- Datum: centre of the handle's front end face. "Ahead" means away from the hand.
- The part joins a seam roller's handle to its axle, which is held at one end only.
- Handle: a 20.5 mm round head with a through cross slot 10 mm wide and 5 mm deep, and an M4 thread on the axis. The screw's 90 degree head, 8.96 mm across, must finish flush with the end face.
- Axle: 21 mm ahead, square to the handle and level with its axis. Its 11.5 mm collar seats on a face 16 mm to one side. An M6 stud reaches 11.6 mm past that face into a cap nut threaded 7.2 mm deep.
- The wall is 12 mm from the axle's centre; stay clear of it.
- Load: 150 N, 5.5 mm beyond the handle's axis on the side away from the collar's seat, square to the handle or at 45 degrees.
- Wet paste; 4,000 a year.

Any error in the angle between the two legs tilts the roller, so I avoid a bend. The L is laser-cut from 9.53 mm stainless 304 plate, and the cut path sets it square. The plate's thickness becomes the bracket's width and drops into the 10 mm slot.

Both legs are 5 mm thick. In the foot that fills the slot's depth; in the arm it stops the stud 0.6 mm short of the cap nut's floor. The load twists the arm with 150 N x 24 mm = 3.6 N m, about 62 MPa of shear, roughly half the yield in shear.

The foot runs 9 mm past the handle's axis, which brings it level with the ends of the slot's walls. Its 4.5 mm hole is countersunk for the screw, which leaves a land of only 0.29 mm on each side. The arm ends 5.5 mm ahead of the axle, well clear of the wall. Its axle hole is 6.2 mm.

CAD program (OpenSCAD, mm):

```openscad
// Bracket.

$fn = 96;

BRACKET_W = 9.53;  // 3/8 inch plate, whose grainy rolled skin stays on both flat sides
LEG_T = 5;
FOOT_END = 9;  // past the handle's axis
ARM_Y = 16;  // handle axis to the arm's inner face
AXLE_X = 21;  // head's face to the axle
ARM_L = AXLE_X + 5.5;
ARM_BACK = ARM_Y + LEG_T;
CORNER_R = 0.5;
AXLE_HOLE_D = 6.2;
AXLE_HOLE_CHAMFER = 0.3;
SCREW_HOLE_D = 4.5;
SCREW_HEAD_D = 8.96;
BRACKET_OUTLINE = [[LEG_T, -FOOT_END], [0, -FOOT_END], [0, ARM_Y], [-ARM_L, ARM_Y], [-ARM_L, ARM_BACK], [LEG_T, ARM_BACK]];

eps = 0.01;

// Outline with its inner and outer corners rounded
module bracket_profile() {
    offset(r = CORNER_R)
        offset(r = -2 * CORNER_R)
            offset(delta = CORNER_R)
                polygon(BRACKET_OUTLINE);
}

// Hole through LEG_T along +z, with a 90 degree countersink at z = 0
module csk_hole(hole_d, head_d) {
    translate([0, 0, -eps]) {
        cylinder(d = hole_d, h = LEG_T + 2 * eps);
        cylinder(r1 = head_d / 2 + eps, r2 = 0, h = head_d / 2 + eps);
    }
}

module bracket() {
    difference() {
        linear_extrude(height = BRACKET_W, center = true)
            bracket_profile();

        rotate([0, 90, 0])
            csk_hole(SCREW_HOLE_D, SCREW_HEAD_D);

        translate([-AXLE_X, ARM_Y, 0])
            rotate([-90, 0, 0])
                csk_hole(AXLE_HOLE_D, AXLE_HOLE_D + 2 * AXLE_HOLE_CHAMFER);
    }
}

bracket();
```
